Sheets stacked 25 mm long form the stator core of a small servo motor. Datum: shaft axis, in mm.

- Rotor: four poles, 24.2 across, 0.32 mWb a pole, up to 8,000 rpm.
- Winding: six coils of 80 turns of 0.4 wire, each spanning 90°. Each coil side has a slot to itself, lined with 0.25 film.
- An aluminium tube bored to 48.00 is shrunk over the stack. It must still grip at 100 °C against 1 N m.
- A lead sleeve 4 wide and 2 high runs along the stack at 240°, centred at radius 23.7. The tube has a groove for its outer part.
- The sheets must hold together as one stack before winding, with nothing standing out beyond the tube's bore.
- 100,000 sheets a year.

Four poles at 8,000 rpm reverse the flux at 267 Hz, so the core needs thin silicon steel. I use M400-50A, 0.5 mm thick, and the volume pays for a progressive die.

The bore of 25 mm leaves a 0.4 mm gap to the rotor. Six coils with two sides each make twelve slots. The teeth have parallel sides 3.4 mm wide, and three of them share a pole: 0.32 mWb / (3 × 3.4 × 25 mm²) is 1.25 T on average. The yoke is 4.8 mm deep and carries half the flux at 1.3 T. Each slot has about 28 mm² for 10 mm² of copper and its insulation.

The outside is 48.09 mm after the stack is ground. Warming by 80 K takes about 0.04 of the 0.09 mm fit.

Four grooves keep the weld seams below the surface, and a notch takes the lead sleeve. All of them lie behind teeth, where the yoke is deepest. Even so, the notch leaves only 3.7 mm between its corners and the slots on either side, and half the flux runs there at 0.16 mWb / (3.7 × 25 mm²) = 1.7 T. That is close to saturation, but only for a few millimetres of the flux's path, so I accept it.

The part in FreeCAD (millimetres):

```python
"""Stator lamination."""

import math
import FreeCAD as App
import Part
from FreeCAD import Vector

STATOR_D = 48
STATOR_BORE = 25
SHEET = 0.5
SLOTS, TOOTH_W, SLOT_MOUTH, SLOT_R = 12, 3.4, 1.5, 0.8
SLOT_NECK, SLOT_TOP, SLOT_FLOOR = 13.3, 13.9, 19.2  # from the axis
SEAM_R, SEAMS = 0.8, 4  # grooves for the welds down the stack
SHRINK_FIT = 0.09  # 0.02 of it is left at the worst sizes and 100 C
DUCT_ANGLE = 240
DUCT_R = 23.7
DUCT_W = 4
DUCT_H = 2
DUCT_PLAY = 0.05


def turned(shape, angle):
    return shape.rotated(Vector(0, 0, 0), Vector(0, 0, 1), angle)


SLOT_ANGLES = [(k + 0.5) * 360 / SLOTS for k in range(SLOTS)]


def duct_way(r0, r1):
    """Room for the lead duct between two distances from the axis: about a third of it is a groove in the tube, the rest a notch in the stack."""
    width = DUCT_W + 2 * DUCT_PLAY
    room = Part.makeBox(r1 - r0, width, SHEET, Vector(r0, -width / 2, 0))
    corners = [e for e in room.Edges if abs(e.Length - SHEET) < 1e-6]
    return turned(room.makeFillet(DUCT_H / 2, corners), DUCT_ANGLE)


def slot_half(x):
    """Half a slot's width at x from the axis; the teeth have parallel sides."""
    half = math.pi / SLOTS
    return x * math.tan(half) - TOOTH_W / 2 / math.cos(half)


SLOT_SIDE = [(STATOR_BORE / 2 - 1, SLOT_MOUTH / 2), (SLOT_NECK, SLOT_MOUTH / 2), (SLOT_TOP, slot_half(SLOT_TOP)), (SLOT_FLOOR, slot_half(SLOT_FLOOR))]


def stator_slot():
    """A slot along +X, with its mouth and its rounded floor corners."""
    points = [Vector(x, -y, 0) for x, y in SLOT_SIDE] + [Vector(x, y, 0) for x, y in reversed(SLOT_SIDE)]
    slot = Part.Face(Part.makePolygon(points + points[:1])).extrude(Vector(0, 0, SHEET))
    corners = [e for e in slot.Edges if abs(e.Length - SHEET) < 1e-6 and e.CenterOfMass.x > SLOT_FLOOR - 0.01]
    return slot.makeFillet(SLOT_R, corners)


def stack_notch():
    return duct_way(DUCT_R - DUCT_H / 2 - DUCT_PLAY, STATOR_D / 2 + DUCT_H)


disc = Part.makeCylinder((STATOR_D + SHRINK_FIT) / 2, SHEET)
# the bore's seam line lies in a slot mouth, so that it splits no tooth face
bore = turned(Part.makeCylinder(STATOR_BORE / 2, SHEET), SLOT_ANGLES[0])
slot = stator_slot()
slots = [turned(slot, angle) for angle in SLOT_ANGLES]
groove = Part.makeCylinder(SEAM_R, SHEET, Vector(STATOR_D / 2, 0, 0))
grooves = [turned(groove, k * 360 / SEAMS) for k in range(SEAMS)]

result = disc.cut([bore] + slots + grooves + [stack_notch()])
Part.show(result)
```
